One end of a charcoal grill is lifted by this handle so that the grill rolls on the wheels at its other end. One per grill, 30,000 a year.

It is welded to two upright steel foot plates, each 2 thick, 30 wide and 80 high, with centres 492 apart on one level. A 7 mm vent hole is at each plate's centre and must open into the handle if that is hollow. M6 screws sit 25 above and below the centre, with heads 10.5 across that need access for a key.

The lift is 150 N, upward, taken in the middle or by one hand close to an end. Allow at least 60 for the hand between the grip and the plates' faces. The cart's overall width is limited, so the grip's outside should stay within 100 of the plates. It stands outdoors all year.

The lift bends a bar almost half a metre long, so a tube is the light answer: S235, 19 × 1.5, with a section modulus of 335 mm³. Lifted in the middle it sees at most 150 × 492 / 4 / 335 = 55 MPa. With all the load on one leg, the weld end sees 150 × 75 / 335 = 34 MPa.

The grip's axis stands 75 from the plates. That leaves 65 for the hand, and the outside comes to 84.5, within the limit.

Two bends of 40 radius, about two tube diameters, leave 412 of straight grip for one or two hands. Each leg keeps 35 straight and meets its plate square. At 19 across it leaves about 10 to the screw heads, room for weld and key.

The tube's 16 bore lies over the vent hole, so gas can escape when the ends are welded shut. It is bent on a tube bender and powder coated with its plates on.

CAD program (OpenSCAD, mm):

```openscad
/* Cart handle. The plates' outer faces are at z = 0 and z points out from them; on the grill, y is up. */

$fn = 96;

SHEET = 1.0;
RIVET_HEAD = 0.5;
DEPTH = 540;
LEG = 45;
LEG_Y = DEPTH / 2 - SHEET - RIVET_HEAD - LEG / 2;
TUBE_WALL = 1.5;
CART_TUBE = 19;
CART_REACH = 75;
CART_BEND = 40;
diameter = CART_TUBE;
span = 2 * LEG_Y;
reach = CART_REACH;
radius = CART_BEND;
wall = TUBE_WALL;
eps = 0.01;

// Solid bar along the handle's path; its ends reach below z = 0 by extra.
module path(d, extra = 0) {
    for (side = [0, 1])
        mirror([side, 0, 0]) {
            translate([span / 2, 0, -extra])
                cylinder(d = d, h = reach - radius + extra + eps);
            translate([span / 2 - radius, 0, reach - radius])
                rotate([90, 0, 0])
                    rotate_extrude(angle = 90)
                        translate([radius, 0])
                            circle(d = d);
        }
    translate([0, 0, reach])
        rotate([0, 90, 0])
            cylinder(d = d, h = span - 2 * radius + 2 * eps, center = true);
}

module handle() {
    difference() {
        path(diameter);
        path(diameter - 2 * wall, extra = 1);
    }
}

handle();
```
